Design the cross wall that closes each end of a service robot's welded base frame. Heights are from the ground, widths from the centreline. It stands on a floor plate at 54 mm and carries a deck at 464 mm, held by M5 screws at ±90 and a 6 mm dowel at 0. Above the deck are about 120 kg and a 350 N m tilting moment. Castor brackets are welded to the wall's outer face at ±178, from 110 to 186; each brings up to 1000 N, 121 mm out from the wall.

Two side walls, 10 mm thick with inner faces at ±155, reach it with 40 mm high tabs centred at 90 and 365. A 300 x 128 mm battery slides through on a tray whose top is at 159. Four M6 screws hold it, two at ±115 and 143 high, two at ±175 and 245 high. An arm controller hangs on the outer face by four M5 screws at ±160, 307 and 427 high. Outside ±165 a scanner unit reaches through from 186 to 221 and lifts 4 mm for removal.

A 14 mm rim tube runs along the floor plate's edges, centred at ±253 and 49 high. Skirts lie at ±252 up to 343, then a light strip reaches in to ±243.5 up to 358, then a cowl at about ±250. M4 screws hold these covers at 85, 170, 240, 320 and 385. Indoor use; 400 a year.

Most of this wall is openings and edges, so I laser-cut it from 10 mm S235 plate. That thickness lets the M4 cover screws thread straight into its side edges, 9 mm deep, with no brackets. It also bears the castors, whose brackets stand 13 mm outside the side walls. 1000 N at 121 mm is 121 N m. Over a bracket's 76 mm height that makes 126 N per mm at its top and bottom ends, which at 13 mm bends the plate there to about 100 MPa of the 235 it can take.

The battery window is 304 x 131 mm, which leaves 2 mm each side and 3 above. The side notches run from 185.5 to 225.5 mm, so the scanner unit can rise its 4 mm before it slides out. A step at ±241 clears the light strip, and 7 mm bevels at the bottom corners clear the rim tube. Above the cowl screws the outline narrows to ±165, the outer faces of the side walls.

Slots of 10.3 x 40.3 mm take the tabs and hold the frame square for welding. Two rounded openings and two 40 mm holes pass cables.

Welding would pull a finished top edge out of level. So that edge is milled, tapped M5 and reamed for the dowel after welding, in one set-up with the side walls.

The model, in build123d:

```python
"""Bulkhead. Drawn as it stands: x across the base, y up. Its top edge is milled, tapped and reamed after welding, in one set-up with the side frames'."""

import math
from types import SimpleNamespace as Sizes
from build123d import *

PITCH = {2.5: 0.45, 3: 0.5, 4: 0.7, 5: 0.8, 6: 1, 8: 1.25, 10: 1.5}  # metric coarse threads
HOLES = []  # hole table of the piece being built, for its drilling programs


def facing(point, out):
    """A place on a face, its z pointing out of the material."""
    return Location(Plane(point, z_dir=out))


def on_face(points, z, way=1):
    return [facing((x, y, z), (0, 0, way)) for x, y in points]


def grid(xs, ys):
    return [(x, y) for x in xs for y in ys]


def both(value):
    return (-value, value)


def moved(frame, places):
    return [frame * place for place in places]


def half_section(points):
    return Face(Wire.make_polygon([(r, 0, z) for r, z in points]))


def cut_holes(places, steps, **row):
    """Cuts a hole of that (radius, depth) outline at each place and enters it in the hole table."""
    tool = Solid.revolve(half_section([(0, -steps[0][1]), *((r, -depth) for r, depth in steps), (0, -steps[-1][1])][:len(steps) + 1 + bool(steps[-1][0])]), 360, Axis.Z)
    add([tool.moved(place * Rot(0, 0, 15)) for place in places], mode=Mode.SUBTRACT, clean=False)
    HOLES.extend(Sizes(**{"place": place, "tap": 0, "thread": 0, "sink": 0, "counter": None, "ream": False, "blind": False, **row}) for place in places)


def drill(places, d, depth, ream=False, blind=False):
    cut_holes(places, [(d / 2, -0.5), (d / 2, depth + (0 if blind else 0.5))], d=d, depth=depth, ream=ream, blind=blind)


def tap(places, m, depth, through=False):
    """A thread of that depth; a blind one is drilled two pitches deeper and ends in the drill's point."""
    core = round(m - PITCH[m] + 0.001, 1 if m > 2.5 else 2)
    drilled = depth if through else depth + 2 * PITCH[m]
    steps = [(m / 2, depth + 0.5)] if through else [(m / 2, depth), (core / 2, depth), (core / 2, drilled), (0, drilled + 0.3 * core)]
    cut_holes(places, [(m / 2, -0.5), *steps], d=core, depth=drilled, tap=m, thread=depth, blind=not through)


FLAT = Rot(90, 0, 0)  # stands a flat piece up: its y upward, its thickness toward -y
DOWEL_D, DOWEL_L = 6, 16  # one here and one in the wall at the other end locate the deck


def dowel_seats(places):
    """Blind and reamed; a dowel goes half its length in."""
    drill(places, DOWEL_D, DOWEL_L / 2 + 1.5, ream=True, blind=True)


DECK_Z = 464  # underside of the base's deck
SHELL_GAP = 0.3  # between the light strip and the cowl
SHELL_T = 3.4
BASE_W = 510
SKIRT_TOP = 343
SKIRT_T = 3
LIGHT_H = 15
LIGHT_T = 10
SLOT_Z = 189
SLOT_H = 29
SHELF_T = 3
COWL_Z = SKIRT_TOP + LIGHT_H + SHELL_GAP
COWL_DRAFT = 2
FLOOR_Z = 42
FLOOR_T = 12
FRAME_T = 10
FRAME_X = 165
FLOOR_TOP = FLOOR_Z + FLOOR_T
TABS_Z, TAB_L, TAB_PLAY = (90, 365), 40, 0.3  # the side frames' tabs go through the bulkheads, and hold the box square for welding
SKIRT_SCREWS_Z = (85, 170, 240, 320)
COWL_SCREW_Z = 385
SHELF_LIFT = 4
BATTERY, TRAY_Z, TRAY_T = (300, 436, 128), 155, 4
BATTERY_SCREWS = grid(both(115), [143]) + grid(both(175), [245])
CONTROLLER, CONTROLLER_Z = (300, 150, 130), 367
CONTROLLER_SCREWS = grid(both(CONTROLLER[0] / 2 + 10), both(CONTROLLER[1] / 2 - 15))
WHEEL_D = 200
AXLE_Z = WHEEL_D / 2
GATE_D = 40
DECK_SCREWS_X = both(90)
PANEL_GATE_X = FRAME_X + 45
PANEL_Z = 280


def cowl_half_width(z):
    return BASE_W / 2 - (z - COWL_Z) * math.tan(math.radians(COWL_DRAFT))


def cover_screws(y, inset=0):
    """At one bulkhead's edges: the skirt's screws, and the cowl's."""
    skirt = [facing((side * (BASE_W / 2 - inset * SKIRT_T), y, z), (side, 0, 0)) for side in both(1) for z in SKIRT_SCREWS_Z]
    return skirt, [facing((side * (cowl_half_width(COWL_SCREW_Z) - inset * SHELL_T), y, COWL_SCREW_Z), (side, 0, 0)) for side in both(1)]


edge, ledge, shoulder = BASE_W / 2 - SKIRT_T, BASE_W / 2 - LIGHT_T - 4, COWL_SCREW_Z + 20
outline = [(edge - 7, FLOOR_TOP), (edge, FLOOR_TOP + 7), (edge, SKIRT_TOP), (ledge, SKIRT_TOP), (ledge, COWL_Z + 2), *((cowl_half_width(z) - SHELL_T, z) for z in (COWL_Z + 2, shoulder)), (FRAME_X, DECK_Z)]
with BuildPart() as bulkhead:
    with BuildSketch():
        Polygon(*outline, *((-x, y) for x, y in reversed(outline)), align=None)
        with Locations((0, TRAY_Z + TRAY_T)):
            Rectangle(BATTERY[0] + 4, BATTERY[2] + 3, align=(Align.CENTER, Align.MIN), mode=Mode.SUBTRACT)
        with Locations([(x, SLOT_Z + (SLOT_H + SHELF_LIFT) / 2) for x in both(FRAME_X + 50)]):
            Rectangle(100, SLOT_H + 2 * SHELF_T + SHELF_LIFT + 1, mode=Mode.SUBTRACT)  # the scanner looks back through these
        with Locations(grid(both(FRAME_X - FRAME_T / 2), TABS_Z)):
            Rectangle(FRAME_T + TAB_PLAY, TAB_L + TAB_PLAY, mode=Mode.SUBTRACT)
        with Locations((0, CONTROLLER_Z), (0, AXLE_Z)):
            RectangleRounded(180, 60, 20, mode=Mode.SUBTRACT)
        with Locations([(x, PANEL_Z) for x in both(PANEL_GATE_X)]):
            Circle(GATE_D / 2, mode=Mode.SUBTRACT)
    extrude(amount=FRAME_T)
    tap(on_face([(x, CONTROLLER_Z + y) for x, y in CONTROLLER_SCREWS], FRAME_T), 5, FRAME_T, through=True)
    tap(on_face(BATTERY_SCREWS, FRAME_T), 6, FRAME_T, through=True)
    tap(moved(FLAT.inverse(), sum(cover_screws(-FRAME_T / 2, 1), [])), 4, 9)
    tap([facing((x, DECK_Z, FRAME_T / 2), (0, 1, 0)) for x in DECK_SCREWS_X], 5, 16)
    dowel_seats([facing((0, DECK_Z, FRAME_T / 2), (0, 1, 0))])

result = bulkhead.part
```
